Cooling water enters and leaves our vacuum pump through one block under its aluminium base. The block passes the water into a copper tube and takes it back: 100 l/h, up to 35 °C and 6 bar. Water must not touch the aluminium.

Measure from the pump's axis and its floor. The block hangs in a pocket 122 mm wide with 5 mm corner radii, reaching from 32 to 57 mm in front of the axis. The pocket's roof, at height 18, has two M4 holes, 24 mm apart and 44.5 in front of the axis.

- Two G 1/8 hose fittings enter from the front, 48 mm apart, at height 9.
- The 8 mm tube's ends arrive from behind, 88 mm apart, at height 9.
- A service cover, 74 mm across and centred on the axis, lies at height 0.5 to 4.5. It must drop out with the block in place.

Nothing may reach below the floor. We build 1,500 pumps a year.

Brass C360 suits this block: it drills and taps cleanly, solders to the copper tube and keeps the water off aluminium. It is sawn from bar, milled and drilled.

The body is 112 × 24 × 16 mm. At 112 mm its square ends stop where the pocket's corner radii begin. It bears on the roof and ends 2 mm above the floor.

All water passages are straight. Each fitting's hole meets a 7 mm cross drilling from the nearer end, which leads to the tube's socket at 44 mm. The two drillings stop at the fittings and never meet, so all the water must go round through the tube. Their outer ends are tapped M8 × 1 for plugs.

The sockets are 8.1 mm wide and 7 deep, with 0.05 mm a side for solder. Two screws pass up between the fittings, their heads sunk 4.5 mm.

An arc of 38 mm radius is milled from the lower back edge, up to height 5. It clears the cover's edge by 1 mm, so the cover drops straight out.

The model, in build123d:

```python
"""Cooler. The origin is on its front face, midway between the fittings: 56.5 mm in front of the pump's axis and 9 mm above its floor. y runs back toward the axis, z up."""

import math
from build123d import *

CLEARANCE = {2.5: 2.9, 3: 3.4, 4: 4.5, 6: 6.6}
COUNTERBORE = {4: 8, 6: 11}
RECESS_H = 18
RECESS_Y = -56.5
G18 = 9.73
G18_CORE = 8.8
WATER_X, WATER_Z, COOLER_H = 24, 9, 16
COOLER_L = 112
COOLER_W = 24
COOLER_SCREWS = 24
COOLER_SEAT = 4.5
WATER_DEPTH = 14
WATER_THREAD = 7.5
CROSS_Y = 12
CROSS_D = 7
CROSS_TAP = (8, 11)
DRILL_TIP = 118
TUBE_D = 8
TUBE_BORE = 6
TUBE_R = 44
TUBE_SOCKET = 7
COVER_D = 74
COVER_Z = 4.5
DOWN = (Align.CENTER, Align.CENTER, Align.MAX)
FLIP = Rot(180, 0, 0)


def at(z):
    return Pos(0, 0, z)


def section(*points):
    """Half the section of a round piece: (r, z), (r, z, chamfer) or (r, z, -fillet)."""
    with BuildSketch() as half:
        Polygon(*[p[:2] for p in points], align=None)
        for r, z, size in (p for p in points if len(p) > 2):
            (chamfer if size > 0 else fillet)(half.vertices().sort_by_distance((r, z, 0))[0], abs(size))
    return Plane.XZ * half.face()


def drilled(d, depth, thread=None, thread_depth=0, tip=140):
    """A hole down from z = 0 that ends in the drill's point, and its thread."""
    mouth = [(thread / 2, -thread_depth), (thread / 2, 0)] if thread else []
    return revolve(section((0, 0), (0, -depth - d / 2 * math.tan(math.radians(90 - tip / 2))), (d / 2, -depth), (d / 2, -thread_depth), *mouth), Axis.Z, mode=Mode.PRIVATE)


COOLER_SPOTS = [(side * COOLER_SCREWS / 2, COOLER_W / 2) for side in (-1, 1)]
COOLER = Pos(0, RECESS_Y, WATER_Z)
COOLER_PORTS = [Pos(side * WATER_X, 0) * Rot(90, 0, 0) for side in (-1, 1)]
COOLER_ENDS = [Pos(side * COOLER_L / 2, CROSS_Y) * Rot(0, 90 * side, 0) for side in (-1, 1)]
COOLER_SOCKETS = [Pos(side * TUBE_R, COOLER_W) * Rot(-90, 0, 0) for side in (-1, 1)]

top = RECESS_H - WATER_Z
with BuildPart() as cooler:
    with Locations((0, COOLER_W / 2, top)):
        Box(COOLER_L, COOLER_W, COOLER_H, align=DOWN)
    with Locations(COOLER.inverse() * at(COVER_Z + 0.5)):
        Cylinder(COVER_D / 2 + 1, COVER_Z, align=DOWN, mode=Mode.SUBTRACT)
    with Locations(*COOLER_PORTS):
        add(drilled(G18_CORE, WATER_DEPTH, G18, WATER_THREAD, DRILL_TIP), mode=Mode.SUBTRACT)
    with Locations(*COOLER_ENDS):
        add(drilled(CROSS_D, COOLER_L / 2 - WATER_X, *CROSS_TAP, DRILL_TIP), mode=Mode.SUBTRACT)
    with Locations(*COOLER_SOCKETS):
        add([drilled(TUBE_BORE, COOLER_W - CROSS_Y, tip=DRILL_TIP), drilled(TUBE_D + 0.1, TUBE_SOCKET, tip=DRILL_TIP)], mode=Mode.SUBTRACT)
    with Locations(*[Pos(*spot, top - COOLER_H) * FLIP for spot in COOLER_SPOTS]):
        CounterBoreHole(CLEARANCE[4] / 2, COUNTERBORE[4] / 2, COOLER_SEAT, COOLER_H)

result = cooler.part
```
